This is the outer member of a tracked carrier's side frame, from the sprocket's bearing to the idler's slide.

Distances run forward from the sprocket axis.
- A pillow block stands on top, its foot 28.6 mm below the axis, held by vertical M10 bolts at -43 and +43 mm.
- Wheel brackets hang on the outer face from horizontal M10 bolts at 146, 376, 696 and 866 mm. All bolts pass through welded sleeves of 15.9 mm diameter.
- Outriggers, 31.75 mm square, are welded to the inner face at 185, 330 and 781 mm.
- Two lugs are welded on top at 465 and 655 mm.
- The idler's slide wraps round the front end with an opening 26.2 mm wide and 38.9 mm high. Its foremost support reaches 1,085 mm.
- Downward loads: 1.5 kN at the pillow block, 1.1 kN at the idler, 1,072 mm ahead.
- Mud and water; 200 a year.

The slide's opening leaves room for a 25.4 x 38.1 mm box tube on edge, with 0.4 mm of play on every side. I choose 3.2 mm wall in S355. Bending is 1,500 x 185 / 3,190 = 87 MPa at the first outrigger and 1,100 x 291 / 3,190 = 100 MPa at the last.

One uninterrupted length keeps sprocket and idler in line. It is sawn to 1,146 mm, ending 57 mm behind the sprocket axis and 1,089 mm ahead of it, so the slide's foremost support is still under steel at 1,085 mm.

Bolts would crush a hollow tube, so each passes through a sleeve. The 16 mm holes are drilled through both walls, four across and two vertical, and opened to 20 mm at the surface. The weld fills that chamfer and can be dressed flush, which the brackets and the pillow block need. Two 5 mm drains pierce the outer wall at mid-height, and the open ends let out the water below them.

CAD program (FreeCAD, mm):

```python
"""Side beam, drawn for the right side; turned over about X, it serves the left.

X runs forward from its rear end, so the sprocket axis is at X = 57. Z is up, and the outer face looks to -Y.
The X places among the constants count from the vehicle's own zero, 535 ahead of the sprocket axis.
"""

import FreeCAD as App
import Part
from FreeCAD import Vector

SIDES = (-1, 1)
BEAM = (25.4, 38.1, 3.2, 4.8)  # w, h, wall, r
GEAR_X = -14
SPROCKET_X = -535
WHEEL_STEP = 260
PIVOT_X = [GEAR_X + WHEEL_STEP * k for k in (-1, 1)]
PILLOW_BOLTS = 86
PILLOW_BOLT_X = [SPROCKET_X + s * PILLOW_BOLTS / 2 for s in SIDES]
BEAM_REAR = -592
BEAM_FRONT = 554
BEAM_DRAIN_X, BEAM_DRAIN_D = (5, 30), 5
BRACKET_EARS = (115, 85)  # the bolts of the rear and the front bracket, to each side of its pivot
BRACKET_BOLT_X = [x + s * ear for x, ear in zip(PIVOT_X, BRACKET_EARS) for s in SIDES]
BEAM_HOLE = 16
WELD_MOUTH = 20  # the seams of the welded sleeves fill a chamfer and are dressed flush


def rounded_bar(w, h, r, length):
    """Solid bar along X from 0 to length, with its long edges rounded."""
    bar = Part.makeBox(length, w, h, Vector(0, -w / 2, -h / 2))
    return bar.makeFillet(r, [e for e in bar.Edges if e.BoundBox.XLength > length / 2])


def box_tube(section, length):
    """Box tube along X from 0 to length."""
    w, h, wall, r = section
    return rounded_bar(w, h, r, length).cut(rounded_bar(w - 2 * wall, h - 2 * wall, r - wall, length))


def pegs(diameter, depth, direction, points):
    """Round bodies that start at the points and run along a direction: bosses, or holes if they are subtracted."""
    return [Part.makeCylinder(diameter / 2, depth, p, direction) for p in points]


def sleeve_hole(point, direction, depth):
    """Hole for a welded sleeve, chamfered at 90 degrees for the seam."""
    hole = Part.makeCylinder(BEAM_HOLE / 2, depth, point, direction)
    return hole.fuse(Part.makeCone(WELD_MOUTH / 2, 0, WELD_MOUTH / 2, point, direction))


BEAM_HOLES = [x - BEAM_REAR for x in BRACKET_BOLT_X]
BEAM_DRAINS = [x - BEAM_REAR for x in BEAM_DRAIN_X]
PILLOW_HOLES = [x - BEAM_REAR for x in PILLOW_BOLT_X]

w, h, wall, r = BEAM
beam = box_tube(BEAM, BEAM_FRONT - BEAM_REAR)
for s in SIDES:
    for x in BEAM_HOLES:
        beam = beam.cut(sleeve_hole(Vector(x, s * w / 2, 0), Vector(0, -s, 0), w / 2))
    for x in PILLOW_HOLES:
        beam = beam.cut(sleeve_hole(Vector(x, 0, s * h / 2), Vector(0, 0, -s), h / 2))
for drain in pegs(BEAM_DRAIN_D, wall, Vector(0, 1, 0), [Vector(x, -w / 2, 0) for x in BEAM_DRAINS]):
    beam = beam.cut(drain)

result = beam
Part.show(result)
```
